Inside a cabinet door 2 to 6 mm thick, this part pulls the upper end of a handle's housing against the sheet. From the shaft's axis, the door has a 27 mm hole and two 8.5 mm holes at (16.5, 16.5) and (-16.5, -16.5); a hub up to 26.4 mm across comes through the middle, and M5 button-head screws, 9.5 mm over the head and tightened to 2 N m, pass through at the small holes into the housing. The cam turns 18 mm behind the door's outside face, and yearly demand is 20,000.

The screw heads are only 1 mm larger than the door's 8.5 mm holes, so they need something to spread their load on the sheet. A flat plate does it: DC01 steel, 1.5 mm thick, pierced and blanked in one stroke, then tumbled and powder coated black.

It is 51 mm square, which carries it 9 mm past each screw's axis and nearly 5 mm past the edge of the hole in the door. The 27 mm middle hole clears the hub, and the two 5.5 mm holes clear the screws. The narrowest web, from a screw hole to the edge, is over 6 mm, ample for blanking. Corners of R4.5 leave nothing sharp for a hand in the cabinet.

On a 6 mm door the plate's back lies 7.5 mm behind the outside face. With a screw head of under 3 mm, it stays well clear of the cam.

CAD program (CadQuery, mm):

```python
"""Clamp plate."""

import cadquery as cq

HUB_D = 26
HEAD_PITCH = 16.5
HEAD_POSTS = [(s * HEAD_PITCH, s * HEAD_PITCH) for s in (1, -1)]
CLAMP_W, CLAMP_T, CLAMP_R = 51, 1.5, 4.5
M5_CLEAR = 5.5

plate = (
    cq.Workplane("XY")
    .rect(CLAMP_W, CLAMP_W)
    .extrude(CLAMP_T)
    .edges("|Z")
    .fillet(CLAMP_R)
    .faces(">Z")
    .workplane(origin=(0, 0, CLAMP_T))
    .hole(HUB_D + 1)
    .pushPoints(HEAD_POSTS)
    .hole(M5_CLEAR)
)

result = plate
```
